Close the lower end of a vertical axis housing, hold the foot of its front cover, and anchor the belt's tensioning screw.

The housing's end face is 98 mm wide. Measured forward from its rail seat, it runs from −39 to +14.5 mm. It has M3 threads ±44 mm from the centre line, at −14 and −30. The cover is 76 mm wide, its back lies at +26, and its M3 screws enter your part from the front at ±15 mm, 4 mm below the housing's end. Tool plate legs pass beside it, 79 mm apart; on overrun a buffer hits your part at +20 with 600 N.

The tensioning screw is an M3 cap screw on the centre line at −10. Its head seats 4.5 mm below the housing's end, reached from underneath. It draws the idler down with 170 N. Work passes below, so nothing may protrude. 300 a year.

The two sets of M3 screws cross at right angles, which sets the thickness: at 8 mm, the cover's threads at mid-thickness keep 2.5 mm of metal above and below. It is milled from 6061 plate in two holdings, with the edge threads drilled in a jig.

The outline follows the housing, then narrows to a nose 76 mm wide that reaches forward to +26 and backs the cover. That leaves 1.5 mm to the tool plate's leg on each side. The nose also stops the buffer, which loads the two front screws with 600 × 59/25 = 1,420 N together.

Four countersunk screws keep the underside flat. The tensioning screw's head sits in a counterbore 3.5 mm deep, which leaves 4.5 mm of metal under it and hides the 3 mm head. As the screw draws the idler down, it presses the cap against the housing, so the 170 N doesn't load the cap's own screws.

The model, in FreeCAD:

```python
"""Bottom cap, drawn upside down: y runs forward from the rail seat, z down from the housing's end to the underside."""

import FreeCAD as App
import Part
from FreeCAD import Vector
import math

PITCH = {3: 0.5, 4: 0.7, 5: 0.8, 6: 1.0}  # ISO 261 coarse
TAP_DRILL = {3: 2.5, 4: 3.3, 5: 4.2, 6: 5.0}
CLEARANCE = {3: 3.4, 4: 4.5, 5: 5.5, 6: 6.6}  # ISO 273 medium
COUNTERBORE = {3: 6.2, 4: 8.0, 5: 9.5, 6: 11.0}
SUNK_HEAD = {3: (6.72, 2), 4: (8.96, 2.5), 5: (11.2, 3)}  # ISO 10642: across, key
DRILL_ANGLE = 140
WALL_H = 14.5
WEB_TOP = -13
COVER_UNDER = 26
TENSIONER_SIZE = (40, 38.6, 6)
JACK_HEIGHT = WEB_TOP + TENSIONER_SIZE[2] / 2
POST_FRONT = 431
X_SEAT = POST_FRONT + COVER_UNDER
RIB_TOP = 31
Z_SEAT, HOUSING_W, HOUSING_BOTTOM, HOUSING_TOP, CAP_T = 387, 98, 284, 586, 8
HOUSING_L = HOUSING_TOP - HOUSING_BOTTOM
HOUSING_BACK = Z_SEAT - X_SEAT + RIB_TOP
CAP_SCREW_ACROSS, CAP_SCREW_UP = 44, (-14, -30)
Z_COVER_W, Z_COVER_SCREW = 76, 15
FRONT = Vector(0, -1, 0)
DOWN = Vector(0, 0, -1)
JACK_AT = -HOUSING_L / 2 - 4.5


def pm(size):
    return (-size, size)


def both_sides(half):
    """An outline from its right half."""
    return [*half, *((-p[0], *p[1:]) for p in reversed(half))]


def tapped(m, at, into, depth):
    r = TAP_DRILL[m] / 2
    deep = depth + 3 * PITCH[m]
    cone = math.tan(math.radians(90 - DRILL_ANGLE / 2))
    thread = Part.makeCylinder(m / 2, depth, at, into)
    bore = Part.makeCylinder(r, deep, at, into)
    tip = Part.makeCone(r, 0, r * cone, at + into * deep, into)
    return thread.fuse([bore, tip]).removeSplitter()


def counterbored(m, at, into, depth, sunk):
    head = Part.makeCylinder(COUNTERBORE[m] / 2, sunk, at, into)
    return head.fuse(Part.makeCylinder(CLEARANCE[m] / 2, depth, at, into)).removeSplitter()


def countersunk(m, at, into, depth):
    r, wide = CLEARANCE[m] / 2, SUNK_HEAD[m][0] / 2
    head = Part.makeCone(wide, r, wide - r, at, into)
    return head.fuse(Part.makeCylinder(r, depth, at, into)).removeSplitter()


CAP_NOSE = [(Z_COVER_W / 2, COVER_UNDER), (Z_COVER_W / 2, WALL_H, 3.2), (HOUSING_W / 2, WALL_H, 1)]
CAP_COVER_SCREWS = [tapped(3, Vector(x, COVER_UNDER, CAP_T / 2), FRONT, 7) for x in pm(Z_COVER_SCREW)]
BOTTOM_CAP_OUTLINE = both_sides([*CAP_NOSE, (HOUSING_W / 2, HOUSING_BACK, 1)])
BOTTOM_CAP_HOLES = {"housing": [countersunk(3, Vector(x, y, CAP_T), DOWN, CAP_T)
                                for x in pm(CAP_SCREW_ACROSS) for y in CAP_SCREW_UP],
                    "jack": [counterbored(3, Vector(0, JACK_HEIGHT, CAP_T), DOWN, CAP_T, CAP_T + HOUSING_L / 2 + JACK_AT)],
                    "cover": CAP_COVER_SCREWS}

corners = [Vector(p[0], p[1], 0) for p in BOTTOM_CAP_OUTLINE]
cap = Part.Face(Part.makePolygon(corners + corners[:1])).extrude(Vector(0, 0, CAP_T))
for x, y, r in (p for p in BOTTOM_CAP_OUTLINE if len(p) > 2):
    middle = Vector(x, y, CAP_T / 2)
    cap = cap.makeFillet(r, [e for e in cap.Edges if e.CenterOfMass.distanceToPoint(middle) < 0.001])
for holes in BOTTOM_CAP_HOLES.values():
    for hole in holes:
        cap = cap.cut(hole)

result = cap.removeSplitter()
Part.show(result)
```
